- Seals a motor's terminal box to the motor's flat top against dust and splashed coolant.
- Datum: the centre of the box's foot; x across, y rearward.
- Box: flat pad 92 x 108, long side along y.
- Stops 10 across at (±33, ±24) hold the pad 1.5 above the motor. At y = 34.5 two pieces of the motor meet; behind that its top slopes away, and the gap reaches 1.8 at the pad's end.
- It must leave free: those stops; 4 mm dowels at (33, 8) and (-33, -8); a 12 mm opening at (-33, -42); bush flanges 22 round at (14, 16.5) and 22 x 13 at (0, 44).
- Up to 95 °C, coolant mist.
- One for each motor, 3,000 a year.

The gap varies from 1.5 to 1.8 mm and crosses a joint between two pieces. A hard flat gasket wouldn't follow that, so I use soft closed-cell silicone foam and cut it from sheet on a steel-rule die, a cheap tool for 3,000 a year. Closed cells keep the coolant from soaking through, and silicone keeps its spring at 95 °C.

Sheet of 2.38 mm is squeezed by 37% over most of the pad and still by 24% at the sloping end. The stops set the squeeze, not the operator's wrench.

The outline is the pad's own, 92 x 108 mm with 5 mm corners, to give the most sealing width. Holes for the stops, the dowels and the 12 mm opening are 1 mm larger than what they clear, and those for the bushes 0.4 mm larger than the flanges, so nothing pinches the foam. The narrowest land is 3.3 mm, behind the oval bush.

CAD program (OpenSCAD, mm):

```openscad
// Foot gasket. x and y are the brief's, and z points up from the underside, which lies on the motor; the box's foot rests on the top.

$fn = 96;

DOWEL = [4, 16];
BOX_AT = 121.5;
BOX_PAD = [92, 108];
FOOT_GASKET_T = 2.38;
BOX_STOP_D = 10;
BOX_SCREWS = [for (x = [-33, 33], y = [-24, 24]) [x, y]];
BOX_DOWELS = [[33, 8], [-33, -8]];
POWER_BUSH = [20, 20, 7];  // the hole's length and width, the depth that is lined
POWER_BUSH_X = 14;
POWER_BUSH_AT = 138;
SIGNAL_BUSH = [20, 11, 5.5];  // oval, so that the plugs pass
SIGNAL_BUSH_AT = 165.5;
BUSH_FLANGE = [1, 1.4];
EARTH_STUD_AT = [-33, -42];
EARTH_HOLE_D = 12;
eps = 0.01;

// A slot with round ends along x, or a circle.
module oval(length, width) {
    hull()
        for (side = [-1, 1])
            translate([side * (length - width) / 2, 0])
                circle(d = width);
}

BUSH_HOLES = [
    [POWER_BUSH, [POWER_BUSH_X, POWER_BUSH_AT - BOX_AT]],
    [SIGNAL_BUSH, [0, SIGNAL_BUSH_AT - BOX_AT]]
];
FOOT_GASKET_R = 5;

module foot_gasket_holes() {
    play = 2 * BUSH_FLANGE[0] + 0.4;
    for (hole = BUSH_HOLES)
        translate(hole[1])
            oval(hole[0][0] + play, hole[0][1] + play);
    for (p = BOX_SCREWS)
        translate(p) circle(d = BOX_STOP_D + 1);
    for (p = BOX_DOWELS)
        translate(p) circle(d = DOWEL[0] + 1);
    translate(EARTH_STUD_AT) circle(d = EARTH_HOLE_D + 1);
}

module gasket() {
    difference() {
        linear_extrude(height = FOOT_GASKET_T)
            offset(r = FOOT_GASKET_R)
                square([BOX_PAD[0] - 2 * FOOT_GASKET_R, BOX_PAD[1] - 2 * FOOT_GASKET_R], center = true);
        translate([0, 0, -eps])
            linear_extrude(height = FOOT_GASKET_T + 2 * eps)
                foot_gasket_holes();
    }
}

gasket();
```
